A thin light bar in a robot's nose should look dark when off and glow when on.

- The window in the 2 mm cover is 256 × 9 mm, with 3 mm corners. The lens closes it from behind.
- Two M4 studs are welded to the cover's inner face, level with the window and 136 mm either side of its middle. Each has a foot 5.5 mm across and 0.8 mm high.
- A light module, 6 mm thick, goes on the same studs behind the lens, then 3.2 mm nuts. The studs are 15 mm long.
- Measured from the window's middle, a ledge lies 11 mm below and a camera holder 13.5 mm above.
- Splashes from daily wiping; no load but the nuts' clamping.
- 50 a year.

Smoked acrylic hides the module when it is off and lets its light through. A flat strip needs no mould, so it is laser-cut from 3 mm sheet.

It is 286 × 17 mm. That laps the window by 4 mm above and below, and stays 2.5 mm clear of the ledge. At each end an ear runs 15 mm past the window to take a stud.

The two holes are 6 mm, not the 4.5 mm that an M4 stud would ask. They pass over the stud's 5.5 mm foot, so the lens lies flat on the cover instead of rocking on two weld feet. At least 4 mm of acrylic remains round each hole.

Lens, module and nut add up to 3 + 6 + 3.2 = 12.2 mm on a 15 mm stud. The corners are rounded by 3 mm.

CAD program (CadQuery, mm):

```python
"""Bar lens."""

import cadquery as cq

LIGHT_BAR = (256, 9)
LENS_T = 3
LENS_EAR = 15
LENS_LAP = 4
STUD_OFF = 8
WINDOW_R = 3
STUD_HOLE = 6


def make_lens(light):
    """Lies behind its window, on two weld studs."""
    length, height = light
    return (
        cq.Workplane("XY")
        .rect(length + 2 * LENS_EAR, height + 2 * LENS_LAP)
        .extrude(LENS_T)
        .edges("|Z")
        .fillet(WINDOW_R)
        .faces(">Z")
        .workplane(origin=(0, 0, LENS_T))
        .rarray(length + 2 * STUD_OFF, 1, 2, 1)
        .hole(STUD_HOLE)
    )


result = make_lens(LIGHT_BAR)
```
